End closure for the air-filled float of a pool cleaner. Every float takes two, so 80,000 are needed a year. Datum: the end face of the float's barrel, positive outward.

- Barrel: ASA, end ring 43.4 mm inside and 47.3 mm outside. The joint must be permanent and airtight.
- A 6 mm arm sits on the barrel behind the closure. Its hole is 47.6 mm, its outer face lies at −0.4 mm, and its rim is 57.2 mm across. The closure keeps it on, but must not clamp it.
- Depth 3 m, or 0.03 MPa from outside.
- The owner's sideways push may put 100 N on one closure.
- Seen from the side of the pool; sun and chlorinated water.

It is ASA like the barrel: ABS would weld to that too, but does not stand the sun. An ultrasonic weld makes the joint tight without adhesive. A ridge 0.6 mm wide and 0.35 mm high, on a 45.4 mm circle, melts into the middle of the barrel's end ring. That ring has 275 mm², so 100 N is 0.4 MPa.

Four lugs reach 2 mm into the bore with 0.1 mm a side and centre the cap for welding.

At 52 mm across it covers the edge of the arm's hole by 2.2 mm. It stops on the barrel's end, and so leaves the arm its 0.4 mm.

The cap is 5.4 mm high, hollow inside, with a 2.2 mm face. At 3 m the face sees 1.24 × 0.03 × (21.7 / 2.2)² = 3.6 MPa, far below what ASA bears. The owner's push bends it more: 100 N from a thumb, on 15 mm in the middle of the face, gives 3 × 100 / (2π × 2.2²) × (1 + 1.35 × ln(21.7 / 7.5)) = 24 MPa. ASA yields at some 40 MPa, so the face holds. The outer edge is rounded by 3.5 mm.

The part in CadQuery (millimetres):

```python
"""Float cap."""

import cadquery as cq

DIRECTOR_W, DIRECTOR_H = 0.6, 0.35  # the energy director of each ultrasonic weld, drawn sunk into the face that it melts
FLOAT_SEAT_R = 23.7
FLOAT_BORE_R = 21.7
CAP_R, CAP_H, CAP_WALL, CAP_EDGE = 26, 5.4, 2.2, 3.5
CAP_LUGS, CAP_LUG_T, CAP_LUG_W, CAP_LUG_L = 4, 1.2, 3, 2


def turned(points):
    """A solid of revolution about z through (radius, z) points."""
    return cq.Workplane("XZ").polyline(points).close().revolve(360, (0, 0, 0), (0, 1, 0))


def make_float_cap():
    floor, weld_r, fit = CAP_H - CAP_WALL, (FLOAT_SEAT_R + FLOAT_BORE_R) / 2, FLOAT_BORE_R - 0.1
    cap = turned([(0, 0), (CAP_R, 0), (CAP_R - 0.2, CAP_H), (0, CAP_H)]).faces(">Z").edges().fillet(CAP_EDGE)
    bore = turned([(0, 0), (FLOAT_BORE_R, 0), (FLOAT_BORE_R - 0.1, floor), (0, floor)]).faces(">Z").edges().fillet(1)
    cap = cap.cut(bore)
    # it is welded on the whole end of the barrel, and stops there clear of the arm
    cap = cap.union(turned([(weld_r - DIRECTOR_W / 2, 0), (weld_r, -DIRECTOR_H), (weld_r + DIRECTOR_W / 2, 0)]))
    # lugs that centre it in the bore
    lug = (
        cq.Workplane("XZ")
        .polyline([(fit - CAP_LUG_W, floor + 0.5), (fit - CAP_LUG_W + 1, -CAP_LUG_L), (fit - 0.5, -CAP_LUG_L),
                   (fit, -CAP_LUG_L / 2), (fit, 0), (fit + 0.5, 0.01), (fit + 0.5, floor + 0.5)])
        .close()
        .extrude(CAP_LUG_T / 2, both=True)
    )
    for k in range(CAP_LUGS):
        cap = cap.union(lug.rotate((0, 0, 0), (0, 0, 1), 45 + 360 / CAP_LUGS * k))
    return cap


result = make_float_cap()
```
